A wire bundle 4.9 mm thick runs through the middle of a robot joint, and needs a lining that keeps it off the spinning motor shaft. The shaft's bore is 20 mm, and it ends 58 mm behind the joint's mounting face. The lining turns with the output flange, which holds it in an 18.06 mm bore from 31.5 to 43 mm in front of that face. A grease seal for an 18 mm shaft rubs on it between 26 and 31 mm, at up to 2,415 rpm. The joint turns 170° either way, so the wires twist and slide inside. An edge bush will be chosen to suit the rear end. Allow for a 10 N sideways pull there. We use 100 a year.

Seal and flange settle the outside at 18 mm, which leaves 1 mm to the shaft all round. What remains is wall, length and material.

I use stainless 304 tube, because it doesn't rust. It is sawn to length, and its bore is polished so that the wires slide.

Bare tube won't do on the outside, though. The seal lip runs at π × 18 × 2,415 / 60,000 = 2.3 m/s, where seal makers ask for at least 45 HRC, or about 450 HV. 304 has about 200 HV, and the lip would wear a groove in it. Stock tube can also be 0.1 mm too thick, and then it doesn't enter the 18.06 mm bore. So I have the tube made from 20 × 2 mm stock: turned to 17.9 mm, hard-chromed, and ground to 18 h8 (17.973 to 18 mm), with a plunge-ground track of Ra 0.2 to 0.8 µm for the lip.

The tube goes in from the front, through the seal, and a sharp rear edge could cut the lip on the way. So that edge is rounded to 0.2 mm on the outside, and a smooth plug in the tube's end, tapering from 17.9 to 15 mm, leads it through the lip. The plug comes off at the rear before the bush goes in.

A 1 mm wall leaves a 16 mm bore, more than three times the bundle, so the wires can twist freely. It is also stiff enough. The free length behind the flange is 93.5 mm, and 10 N at its end bends it by 10 × 93.5³ / (3 × 193,000 × 1,936) = 0.007 mm.

The tube is 105 mm long. In front it ends flush with the flange's bore. The wires leave there over the tube's own rim, which gets no bush, and a sharp rim could cut their insulation as they twist and slide. So that rim is rounded across its 1 mm wall, to a radius of 0.5 mm, and polished. The round leaves the bond 11 mm of the flange's 11.5 mm. At the rear the tube stands 4 mm out of the shaft, so the wires leave over a rim that doesn't spin with the motor.

The part in build123d (millimetres):

```python
"""Shoulder cable tube."""

from build123d import *

TUBE_D, TUBE_WALL = 18, 1
SHAFT_END = -58  # z runs from the joint's mounting face toward the output
TUBE_END, TUBE_TOP = SHAFT_END - 4, 43  # behind the shaft, and flush with the flange's bore
REAR_ROUND = 0.2  # this edge passes through the seal's lip as the tube goes in

outside, inside = TUBE_D / 2, TUBE_D / 2 - TUBE_WALL
rim = TUBE_TOP - TUBE_WALL / 2  # where the front rim's round begins

# The outside is hard-chromed and ground to 18 h8, with a plunge-ground track for the seal's lip.
with BuildPart() as tube:
    with BuildSketch(Plane.XZ) as section:
        with BuildLine():
            Polyline((inside, rim), (inside, TUBE_END), (outside, TUBE_END), (outside, rim))
            ThreePointArc((outside, rim), ((outside + inside) / 2, TUBE_TOP), (inside, rim))  # the wires slide over it
        make_face()
        fillet(section.vertices().sort_by_distance((outside, TUBE_END, 0))[0], REAR_ROUND)
    revolve(axis=Axis.Z)

result = tube.part
```
